To sense whether a fuse has blown, a monitor's circuit board has to touch the metal grip lugs at both ends of three fuses, which takes six contacts a switch, or 180,000 a year. From the contact's two solder holes, 1 mm wide and 2.54 mm apart in a 1.6 mm board, the lug's underside lies 7 mm lower and reaches from 31 to 41 mm behind the board; the lug arrives from above, sliding down the last 6 mm each time a fuse is fitted. On the way there is a plastic plate 2 mm thick, which begins about 15 mm behind the board at the upper contacts and 17 mm at the lower ones, with an opening 6 mm wide, from 3 to 10.2 mm below the holes; the contact carries a few milliamps at up to 690 V, in air of up to 55 °C.

The contact must give way each time a fuse slides home and still press on the lug, so it is a leaf spring: 0.4 mm phosphor bronze strip, stamped, bent and tinned for soldering.

From the board it drops 10 mm and passes through the plate along the opening's lower edge. The lug pushes down, so that edge props the strip and spares the solder joints. Behind the plate a 13.8 mm arm rises to the lug's underside. It is bent 10° further than it sits, so the lug presses it down by about 13.8 × sin 10° = 2.4 mm, which also takes up tolerances of the fuse.

The last 2 mm turn down again. A rounded knee meets the lug there, and the cut end can't scrape it.

The strip is 3.34 mm wide and notched into two tails of 0.8 mm. Two tails fit the hole pair and stop the contact from twisting. They are 3 mm long and stand 1.4 mm out of the board for the solder.

The model, in CadQuery:

```python
"""Voltage tap, drawn as it sits under a fuse's grip lug; it is made with the arm behind the plate bent up 10° further than drawn. Soldered into the board by two tails and propped by the back plate; the lug, sliding home, presses its knee down by 2.4 mm."""

import cadquery as cq

BLADE_Y = 22
LUG_THICK = 2
LUG_TIP = BLADE_Y - 45
BOARD_Y = -54
TAP_REACH = 6
TAP_CRANK = 10
TAP_TAIL = (0.8, 3)
TAP_PITCH = 2.54
TAP_WIDE = TAP_PITCH + TAP_TAIL[0]
KNEE = (LUG_TIP - BOARD_Y + 3.5, -TAP_REACH - LUG_THICK / 2 - 0.1)
TAP = ("YZ", [(-TAP_TAIL[1], 0), (8.5, 0), (14, -TAP_CRANK), (21, -TAP_CRANK), KNEE, (KNEE[0] + 2, KNEE[1] - 0.6)], 0.4, 1, TAP_WIDE)


def beside(path, gap):
    """The corners of a line that runs to the left of a path, at a gap from it."""
    points = [cq.Vector(*p) for p in path]
    ways = [(b - a).normalized() for a, b in zip(points, points[1:])]
    lefts = [cq.Vector(-w.y, w.x, 0) for w in ways]
    lefts = [lefts[0]] + lefts + [lefts[-1]]
    return [p + (a + b) * (gap / (1 + a.dot(b))) for p, a, b in zip(points, lefts, lefts[1:])]


def bent(plane, path, thick, radius, wide):
    """A strip of sheet along a path, with its bends rounded inside and outside."""
    left = beside(path, thick / 2)
    right = beside(path, -thick / 2)
    sketch_plane = cq.Workplane(plane).plane
    body = (
        cq.Workplane(plane)
        .workplane(offset=-wide / 2)
        .polyline(left + right[::-1])
        .close()
        .extrude(wide)
    )
    for i in range(1, len(path) - 1):
        a, b, c = (cq.Vector(*p) for p in path[i - 1:i + 2])
        turns_left = (b - a).cross(c - b).z > 0
        inner, outer = (left[i], right[i]) if turns_left else (right[i], left[i])
        for corner, r in ((inner, radius), (outer, radius + thick)):
            place = sketch_plane.toWorldCoords(corner.toTuple())
            body = body.edges(cq.selectors.NearestToPointSelector(place.toTuple())).fillet(r)
    return body


# the gap between the two tails
gap = cq.Workplane("XY").box(TAP_WIDE - 2 * TAP_TAIL[0], TAP_TAIL[1], 2).translate((0, -TAP_TAIL[1] / 2, 0))

result = bent(*TAP).cut(gap)
```
